A clear camera dome hangs under an aircraft's belly and is one of the points it lands on. The dome needs a mount that closes the belly opening round it and comes off for access to the camera. Datum: dome axis at x = y = 0; z up from the thrust line.

- Belly opening: x ±64, wrapping up the sides to z −52. Belly outside at z −72.
- Dome: rim at z −59, 90.1 mm across there, narrowing downwards; ball radius 44 mm, centre z −78.
- Fixing points: M3 threads at x ±56, y ±14, faces at z −62.
- Landing: 188 N upwards on the dome. Two wing bearers, y ±39 to ±42, underside z −20, can take it.
- The camera's cup, 78 mm across, swings 1.1 mm per g on soft mounts with the standard camera. It must run free to 1.5 g but never strike the dome, 3 mm away.
- Rain and condensation must drain. 150 a year.

Belly panel, dome seat, landing struts and swing stop meet in one place, so I print them as one PA12 piece.

The panel is 1.2 mm thick and follows the belly. A 0.4 mm gap round it drains the bay. It can't drain the dome, whose bottom lies 50 mm lower, so what condenses in there would stay. I therefore ask the dome's designer for a 3 mm drain hole at its lowest point, with smoothed edges, as the dome lands there and a nick could start a crack. When the camera looks straight down, the hole lies close ahead of its lens and may leave a soft spot in the picture. The ring is 94 mm across with a 90.3 mm bore, and the dome is sealed into it from below against a lip 2.3 mm thick. Landing pushes the dome onto that lip, so the seal isn't pulled.

Four struts of 7 × 3.4 mm rise from the ring to 0.1 mm under the wing bearers. Each carries 47 N over 36 mm. Even with its top free to move sideways, a strut buckles only at about 70 N.

The lip's opening is 81.6 mm, which leaves the cup 1.8 mm on each side. That is more than the 1.65 mm it swings at 1.5 g and less than the 3 mm to the dome. Four M3 screws sit in sunk bosses. The front two sinks are only 2.5 mm deep, so the screws need button heads, 1.65 mm high, to stay clear of the grass; 3 mm cap heads would stand out by 0.5 mm.

The model, in FreeCAD:

```python
"""Dome collar. The belly panel of the camera bay, with the ring that the dome is sealed into from below; the gap round it drains the bay.
The ring's lip is the stop for the gimbal's sway at launch and landing.
Here the dome's axis stands at x = 646; y and z are counted as in the brief."""

import math
import FreeCAD as App
import Part
from FreeCAD import Vector

BOND = 0.2  # sealant between the dome's rim and the lip
FIT = 0.1  # gap round the dome's rim, and between struts and wing bearers
HULL = [(53, 24.5, -24, 25, 2.0), (82, 30, -42, 36, 2.2), (130, 38, -63, 42, 2.5), (200, 45, -72, 46, 2.6), (300, 52, -73, 51, 2.6), (450, 61, -73, 62, 2.6), (600, 68, -72, 72, 2.6),
        (750, 70, -71, 77, 2.6), (860, 70, -69, 78, 2.6), (950, 67, -66, 76, 2.5), (1010, 60, -60, 70, 2.4), (1055, 48, -48, 57, 2.2), (1082, 34, -32, 40, 2.1), (1096, 21, -18, 24, 2.0)]
HULL_DRAFT = 2  # each half leans in from the seam
NOTCH_R = 6.5
PLY = 3
DECK_Z = -17
BEARER_Y = 39
COVER_WALL, COVER_GAP = 1.2, 0.4  # the panel's thickness, and the gap round it
DOME_X = 646
DOME_Z = -78
DOME_R = 44
DOME_SKIRT = 19
DOME_DRAFT = 3
BAY_HALF, BAY_Z, COLLAR_D, COLLAR_PROUD, COLLAR_SCREWS, COLLAR_SEAT_Z, COLLAR_HEAD_Z = 64, -52, 94, 1.5, (112, 28), -62, -68
COLLAR_LIP, COLLAR_STRUTS = 2.5, (40, 2 * BEARER_Y + PLY)  # a landing bears on the lip, and by four struts on the wing bearers
YOKE_R = 39
YOKE_SWAY = 1.8  # the yoke swings this far on the dampers until the collar's lip stops it short of the dome


def smooth(rows, x):
    """The row at x, on curves that pass through the given rows without overshoot and run on straight past the ends."""
    rates = [[(v - u) / (b[0] - a[0]) for u, v in zip(a, b)] for a, b in zip(rows, rows[1:])]
    slopes = [rates[0], *([2 * p * q / (p + q) if p * q > 0 else 0 for p, q in zip(a, b)] for a, b in zip(rates, rates[1:])), rates[-1]]
    if not rows[0][0] < x < rows[-1][0]:
        k = 0 if x <= rows[0][0] else -1
        return [value + slope * (x - rows[k][0]) for value, slope in zip(rows[k], slopes[k])][1:]
    k = max(i for i, row in enumerate(rows) if row[0] <= x)
    h = rows[k + 1][0] - rows[k][0]
    t = (x - rows[k][0]) / h
    return [(1 + 2 * t) * (1 - t) ** 2 * a + t * (1 - t) ** 2 * h * p + t * t * (3 - 2 * t) * b + t * t * (t - 1) * h * q for a, b, p, q in zip(rows[k], rows[k + 1], slopes[k], slopes[k + 1])][1:]


def steps(start, end, count):
    return [start + (end - start) * k / count for k in range(count + 1)]


def curve(points):
    spline = Part.BSplineCurve()
    spline.interpolate(Points=points, Parameters=[float(k) for k in range(len(points))])
    return spline.toShape()


def strip(outer, inner):
    """The closed outline between two curves that run the same way."""
    return Part.Wire([curve(outer), Part.LineSegment(outer[-1], inner[-1]).toShape(), curve(inner[::-1]), Part.LineSegment(inner[0], outer[0]).toShape()])


def grid(x, pitch):
    """Four corners round (x, 0)."""
    return [(x + i * pitch[0] / 2, j * pitch[1] / 2) for i in (-1, 1) for j in (-1, 1)]


def block(x0, x1, y0, y1, z0, z1):
    return Part.makeBox(x1 - x0, y1 - y0, z1 - z0, Vector(x0, y0, z0))


def round_bar(x, y, d, z0, z1):
    return Part.makeCylinder(d / 2, z1 - z0, Vector(x, y, z0))


def hull_skin(x, turn):
    half, keel, spine, n = smooth(HULL, x)
    across, up = math.sin(math.radians(turn)), -math.cos(math.radians(turn))
    reach = (abs(across) ** n + abs(up) ** n) ** (-1 / n)
    y = half * reach * across
    return Vector(x, y, (spine + keel) / 2 + ((spine - keel) / 2 - abs(y) * math.tan(math.radians(HULL_DRAFT))) * reach * up)


def hull_normal(x, turn):
    return (hull_skin(x, turn + 0.05) - hull_skin(x, turn - 0.05)).cross(hull_skin(x + 0.1, turn) - hull_skin(x - 0.1, turn)).normalize()


def hull_point(x, turn, depth=0.0):
    """The point of section x that lies depth under the outside. turn: 0 at the keel, 90 at the left flank, 180 at the spine, negative on the right."""
    n = hull_normal(x, turn)
    return hull_skin(x, turn) - Vector(0, n.y, n.z) * (depth / (n.y ** 2 + n.z ** 2))


def hull_flank(x, depth=0.0):
    """The left half of section x, depth under the shell's outside."""
    return [hull_point(x, turn, depth) for turn in steps(0, 180, 16)]


def hull_section(x, depth=0.0):
    left = hull_flank(x, depth)
    return Part.Wire([curve(left), curve([Vector(p.x, -p.y, p.z) for p in left[::-1]])])


def hull_stations(start, end, density=19):
    """Sections from start to end, closer together toward nose and tail."""
    spread = lambda x: math.acos(min(max((573 - x) / 528, -1), 1))
    return [573 - 528 * math.cos(a) for a in steps(spread(start), spread(end), max(4, round((spread(end) - spread(start)) * density)))]


def hull(depth, start, end):
    """The fuselage between two sections, depth under its outside."""
    return Part.makeLoft([hull_section(x, depth) for x in hull_stations(start, end)], True, False, False, 8)


def band(start, end, turn, spread, depth, thickness):
    """A strip that follows the fuselage from start to end, spread degrees to each side of turn."""
    arc = lambda x, under: [hull_point(x, t, under) for t in steps(turn - spread, turn + spread, 2 * max(3, round(spread / 8)))]
    return Part.makeLoft([strip(arc(x, depth), arc(x, depth + thickness)) for x in hull_stations(start, end, 40)], True, False, False, 8)


rim = DOME_Z + DOME_SKIRT
lean = math.radians(DOME_DRAFT)
rim_r = DOME_R / math.cos(lean) + DOME_SKIRT * math.tan(lean)

panel = block(DOME_X - BAY_HALF + COVER_GAP, DOME_X + BAY_HALF - COVER_GAP, -70, 70, BAY_Z - 34 + COVER_GAP, BAY_Z - COVER_GAP)
panel = panel.makeFillet(NOTCH_R, [e for e in panel.Edges if e.BoundBox.YLength > 100])
panel = panel.common(band(DOME_X - BAY_HALF - 3, DOME_X + BAY_HALF + 3, 0, 56, 0, COVER_WALL))

ring = round_bar(DOME_X, 0, COLLAR_D, DOME_Z, rim + COLLAR_LIP)
ring = ring.common(hull(-COLLAR_PROUD, DOME_X - BAY_HALF, DOME_X + BAY_HALF))
collar = panel.fuse(ring).removeSplitter()

struts = [block(x - 3.5, x + 3.5, y - 1.7, y + 1.7, rim + 1, DECK_Z - PLY - FIT) for x, y in grid(DOME_X, COLLAR_STRUTS)]
collar = collar.multiFuse(struts).removeSplitter()

collar = collar.cut(round_bar(DOME_X, 0, 2 * (rim_r + FIT), DOME_Z, rim + BOND))
collar = collar.cut(round_bar(DOME_X, 0, 2 * (YOKE_R + YOKE_SWAY), DOME_Z, rim + COLLAR_LIP))

screws = grid(DOME_X, COLLAR_SCREWS)
collar = collar.multiFuse([round_bar(x, y, 9, COLLAR_HEAD_Z - 2.4, COLLAR_SEAT_Z) for x, y in screws]).removeSplitter()
for x, y in screws:
    collar = collar.cut(round_bar(x, y, 3.4, -80, COLLAR_SEAT_Z))
    collar = collar.cut(round_bar(x, y, 6.4, -80, COLLAR_HEAD_Z))

result = collar.removeSplitter()
Part.show(result)
```
